Design the crank arm that turns a servo's shaft into the push of a rod, on a desktop motion platform. Take the shaft's axis and the arm's rear plane as datum. The shaft enters from the rear with a standard 25-tooth spline, 5.9 mm across and 4 mm long, with an M3 thread in its end; the servo's collar is 1 mm behind the rear plane. At 35 mm from the axis, a spacer with a 5 mm long M3 stud seats on a face 8 mm in front of the rear plane. The rod acts on a ball centred 24 mm in front of that plane, with up to 31 N across the arm, which is 1.1 N m at the shaft, and about as much along it, either way. There may be no play on the spline, and the arm must come off with hand tools. The platform is used indoors; 1,800 arms are needed a year.

Reversing load on a small spline soon works a plain push fit loose, so the hub is a clamp. A 0.8 mm slit runs along the arm's line and ends in a 1.6 mm round hole. Two M2.5 screws, 5 mm either side of the axis, draw it shut on the spline. An M3 screw in a 3 mm deep recess holds the hub axially.

Milled 6061-T6, anodised black, gives clean threads and a stiff arm without tooling. The spline is blind, so it ends in an undercut, 6.2 mm across and 1.1 mm wide, where the broach's chips break free.

The ball lies 17.75 mm in front of the arm's middle, so 31 N also twists the arm with 0.55 N m. It is therefore 3.5 mm thick and widens from 6 mm at the tip to the 15 mm hub. The stud fills all 3.5 mm of thread and stands 1.5 mm out behind, still in front of the rear plane. Four more holes follow inward at 5.5 mm pitch.

The part in CadQuery (millimetres):

```python
"""Horn."""

import math
import cadquery as cq

CRANK = 35
M3 = 3
M3_CLEAR = 3.3
LEAD_IN = 0.3  # at the mouth of a tapped hole or a socket
CLAMP_M = 2.5
SPLINE_D, SPLINE_ROOT, SPLINE_TEETH, SPLINE_L = 5.9, 5.4, 25, 4  # standard 25-tooth servo spline
HUB_D, HUB_H, HUB_EDGE = 15, 9.5, 0.3
RECESS_D, RECESS_DEPTH = 10, 3
ARM_Z, ARM_T, ARM_TIP_R = 4.5, 3.5, 3
ARM_ROOT_X, ARM_WAIST, ARM_BLEND = 5, (18, 3.8), 4
ARM_HOLES, ARM_HOLE_PITCH = 5, 5.5
SPLINE_PLAY = 0.06  # on the diameter, before the hub is clamped
UNDERCUT_D, UNDERCUT_W = 6.2, 1.1  # at the bottom of the spline, where the broach's chips break free
SLIT_W, RELIEF_X, RELIEF_D = 0.8, 7.6, 1.6
CLAMP_X, CLAMP_Z, CLAMP_SEAT, CLAMP_CLEAR, CLAMP_BORE = 5, 3.5, 3.5, 2.9, 5
ARM_HOLE_XS = [CRANK - k * ARM_HOLE_PITCH for k in range(ARM_HOLES)]


def polar(radius, angle):
    return radius * math.cos(math.radians(angle)), radius * math.sin(math.radians(angle))


def lead_in(d, mouth, direction, size=LEAD_IN):
    """The cone that chamfers the mouth of a hole d across, which runs in the given direction."""
    cone = cq.Solid.makeCone(d / 2 + size, d / 4, d / 4 + size, cq.Vector(*mouth), cq.Vector(*direction))
    return cq.Workplane(obj=cone)


def spline_outline(play=0):
    """The 25-tooth servo spline: a short land at each tip and at each root."""
    step = 360 / SPLINE_TEETH
    corners = [(SPLINE_D, -0.1), (SPLINE_D, 0.1), (SPLINE_ROOT, 0.4), (SPLINE_ROOT, 0.6)]
    return [polar((d + play) / 2, (tooth + part) * step) for tooth in range(SPLINE_TEETH) for d, part in corners]


def horn_arm():
    """Hub and arm in plan: hollow flanks run from the hub to a round tip."""
    root_y = math.sqrt((HUB_D / 2) ** 2 - ARM_ROOT_X**2)
    return (
        cq.Workplane("XY", origin=(0, 0, ARM_Z))
        .moveTo(ARM_ROOT_X, root_y)
        .threePointArc((-HUB_D / 2, 0), (ARM_ROOT_X, -root_y))
        .threePointArc((ARM_WAIST[0], -ARM_WAIST[1]), (CRANK, -ARM_TIP_R))
        .threePointArc((CRANK + ARM_TIP_R, 0), (CRANK, ARM_TIP_R))
        .threePointArc(ARM_WAIST, (ARM_ROOT_X, root_y))
        .close()
        .extrude(ARM_T)
        .edges("|Z")
        .edges("<X")
        .fillet(ARM_BLEND)
    )


horn = (
    cq.Workplane("XY")
    .circle(HUB_D / 2)
    .extrude(HUB_H)
    .edges("%CIRCLE")
    .chamfer(HUB_EDGE)
    .union(horn_arm())
    .faces(">Z")
    .workplane(origin=(0, 0, HUB_H))
    .cboreHole(M3_CLEAR, RECESS_D, RECESS_DEPTH)
    .faces(">Z")
    .edges(cq.selectors.RadiusNthSelector(0))
    .chamfer(HUB_EDGE)
)

# standard 25-tooth servo spline
spline = cq.Workplane("XY").polyline(spline_outline(SPLINE_PLAY)).close().extrude(SPLINE_L)
undercut = cq.Workplane("XY", origin=(0, 0, SPLINE_L)).circle(UNDERCUT_D / 2).extrude(-UNDERCUT_W)
horn = horn.cut(spline).cut(undercut).cut(lead_in(SPLINE_D, (0, 0, 0), (0, 0, 1)))

arm_top = cq.Workplane("XY", origin=(0, 0, ARM_Z + ARM_T))
horn = (
    horn.copyWorkplane(arm_top)
    .pushPoints([(x, 0) for x in ARM_HOLE_XS])
    .hole(M3)
    .cut(lead_in(M3, (CRANK, 0, ARM_Z + ARM_T), (0, 0, -1)))
)

# two screws draw the slit shut, one on each side of the spline
for d, depth in [(CLAMP_BORE, HUB_D / 2 - CLAMP_SEAT), (CLAMP_CLEAR, HUB_D / 2), (CLAMP_M, HUB_D)]:
    horn = horn.cut(
        cq.Workplane("XZ", origin=(0, -HUB_D / 2, CLAMP_Z))
        .pushPoints([(-CLAMP_X, 0), (CLAMP_X, 0)])
        .circle(d / 2)
        .extrude(-depth)
    )

# the rear seat is open to the hub's rim and to its back
seat = (
    cq.Workplane("XZ", origin=(-CLAMP_X, -CLAMP_SEAT, CLAMP_Z))
    .moveTo(-CLAMP_BORE / 2, 0)
    .rect(CLAMP_BORE, CLAMP_BORE)
    .extrude(HUB_D / 2)
    .moveTo(0, -CLAMP_BORE / 2)
    .rect(CLAMP_BORE, CLAMP_BORE)
    .extrude(HUB_D / 2)
)

slit = (
    cq.Workplane("XY", origin=(RELIEF_X, 0, 0))
    .circle(RELIEF_D / 2)
    .extrude(HUB_H)
    .moveTo(-(RELIEF_X + HUB_D) / 2, 0)
    .rect(RELIEF_X + HUB_D, SLIT_W)
    .extrude(HUB_H)
)

result = horn.cut(seat).cut(slit)
```
